- Holds and cools motor drives in a sealed tube under water. One pattern serves both places in the vehicle.
- Datum: the tube's axis. Bore 149 mm; the wall is full only on a land 22 mm wide, with a 6.6 mm hole at its lowest point. A 0.2 mm graphite foil lies on the land.
- A tray passes overhead, underside 1 mm below the axis, with countersunk M3 holes on the centreline 18 mm before and behind the middle. The electronics on it shed part of their heat through this part.
- Place one: four drives, each 36 × 56 × 22 mm, with two M3 screws, at (5, 23) and (−5, −23) mm from its middle. Two give off 34 W each, two 11 W each.
- Place two: two such drives and a regulator 36 × 40 × 22 mm, screws at ±5 and ±15 mm.
- Screws reach 6 mm beyond a unit's base.
- 200 needed yearly.

Four flat units have to fit into the lower half of a round tube, so the section is an upside-down T. The two 34 W drives lie on the sole, nearest the water. The 11 W ones stand back to back on the web, 2 mm above them.

It is milled from 6061-T6, 54 mm long. The sole is 70 mm wide, with its top 62 mm below the axis and its underside at a radius of 74.3 mm, which leaves room for the foil. An M6 thread from below draws it onto the land. The tap drill runs on up into the web, so the thread can use the sole's full depth.

The web is 7 mm thick, just enough for screws that reach 6 mm. Its 22 W travel 42 mm down a section of 7 × 54 mm, which costs about 15 K. The tray's heat comes down the same way and adds 0.7 K per watt; with it, the web's drives run about 21 K hotter than the sole's. The two drives' screws fall on opposite diagonals, so they never meet. One extra hole suits the regulator. Two M3 threads in the web's top hold the tray.

The part in build123d (millimetres):

```python
"""Drive shoe. Two drives lie on its sole and one or two units on its web, all on thermal paste; the web also takes the heat of what stands on the tray. A screw draws it
against the tube's wall, over a graphite foil. At rated thrust in water of 25 C the bases of the 34 W drives reach about 47 C, those of the 11 W drives 68 C, and that of a computer on the tray 70 C."""

import math
from collections import namedtuple
from build123d import *

PITCH = {2.5: 0.45, 3: 0.5, 4: 0.7, 5: 0.8, 6: 1, 8: 1.25, 10: 1.5, 12: 1.75, 14: 2, 16: 2}  # ISO metric coarse
TAP_DRILL = {2.5: 2.05, 3: 2.5, 4: 3.3, 5: 4.2, 6: 5, 8: 6.8, 10: 8.5, 12: 10.2, 14: 12, 16: 14}
X, Y, Z = Vector(1, 0, 0), Vector(0, 1, 0), Vector(0, 0, 1)
SIDES = (1, -1)
Bore = namedtuple("Bore", "at along d depth kind sink", defaults=("", 0))  # kind: "tap" (blind), "tap through", "ream" or "flat" (bottom); sink: a countersink's diameter


def rod(d, length, at, along=Z):
    return Solid.make_cylinder(d / 2, length, Plane(at, z_dir=along))


def drill_depth(hole):
    """A blind thread is drilled three pitches deeper."""
    return hole.depth + (3 * PITCH[hole.d] if hole.kind == "tap" else 0)


def drill(holes):
    """Cuts these holes into the part that is being built."""
    tools = []
    for h in holes:
        tools.append(rod(h.d, h.depth, h.at, h.along))
        if h.kind == "tap":
            tools.append(rod(TAP_DRILL[h.d], drill_depth(h), h.at, h.along))
        if h.sink:
            tools.append(Solid.make_cone(h.sink / 2, h.d / 2, (h.sink - h.d) / 2, Plane(h.at, z_dir=h.along)))
    add(tools, mode=Mode.SUBTRACT)


def outline(points):
    """A closed face through (u, v) points; (u, v, radius) is reached on an arc, which turns left if the radius is positive."""
    edges = []
    for a, b in zip(points, [*points[1:], points[0]]):
        p, q = Vector(*a[:2]), Vector(*b[:2])
        if len(b) > 2:
            chord = q - p
            rise = math.copysign(abs(b[2]) - math.sqrt(max(b[2] ** 2 - chord.length ** 2 / 4, 0)), b[2])
            edges.append(Edge.make_three_point_arc(p, (p + q) / 2 + chord.normalized().cross(Z) * rise, q))
        elif (q - p).length > 1e-6:
            edges.append(Edge.make_line(p, q))
    face = Face(Wire(edges))
    return face if face.normal_at().Z > 0 else -face


def both_sides(half):
    return [*half, *((-p[0], p[1]) for p in reversed(half))]


TUBE_Z = 185
TUBE_D = 160
TUBE_WALL = 5.5
TUBE_BORE = TUBE_D - 2 * TUBE_WALL
TRAY_Z = 188
TRAY_T = 4
TRAY_UNDER = TRAY_Z - TRAY_T
DRIVE = (36, 56, 22)
DRIVE_SCREW = (5, 23)
REGULATOR_SCREW = (5, 15)
SHOE_SOLE = 35
FOIL_T = 0.2
DRIVE_SHOE_L, WEB_T, SOLE_TOP, WEB_SCREW = 54, 7, 123, 18


def on_sole(side):
    """Where a drive stands on its shoe, which is drawn about the tube's axis with y up."""
    return Plane((side * (WEB_T + 1 + DRIVE[0]) / 2, SOLE_TOP - TUBE_Z, 0), x_dir=X, z_dir=Y)


def on_web(side, aft=0):
    return Plane((side * WEB_T / 2, TRAY_UNDER - 1 - DRIVE[0] / 2 - TUBE_Z, -aft), x_dir=-side * Y, z_dir=side * X)


REGULATOR_SEAT = on_web(1, DRIVE_SCREW[1] - REGULATOR_SCREW[1])


def screw_spots(seat, screw, height=0):
    return [seat.from_local_coords((k * screw[0], k * screw[1], height)) for k in SIDES]


SHOE_R = TUBE_BORE / 2 - FOIL_T
DRAW_HOLE = Bore((0, -SHOE_R, 0), Y, 6, 12, "tap")


def drive_shoe_holes():
    web = [*((p, on_web(s)) for s in SIDES for p in screw_spots(on_web(s), DRIVE_SCREW)), (screw_spots(REGULATOR_SEAT, REGULATOR_SCREW)[1], REGULATOR_SEAT)]
    return [DRAW_HOLE, *(Bore((0, TRAY_UNDER - TUBE_Z, k * WEB_SCREW), -Y, 3, 7, "tap") for k in SIDES),
            *(Bore(p, -Y, 3, 12, "tap through") for s in SIDES for p in screw_spots(on_sole(s), DRIVE_SCREW)),
            *(Bore(p, -seat.z_dir, 3, WEB_T + 1, "tap through") for p, seat in web)]


def drive_shoe_plan():
    with BuildSketch() as plan:
        add(outline(both_sides([(WEB_T / 2, TRAY_UNDER - TUBE_Z), (WEB_T / 2, SOLE_TOP - TUBE_Z), (SHOE_SOLE, SOLE_TOP - TUBE_Z), (SHOE_SOLE, -TUBE_D)])))
        Circle(SHOE_R, mode=Mode.INTERSECT)
    return plan.sketch


plan = drive_shoe_plan()
thickness = DRIVE_SHOE_L
holes = drive_shoe_holes()

with BuildPart() as plate:
    extrude(plan, thickness / 2, Z, both=True)
    drill(holes)

result = plate.part
```
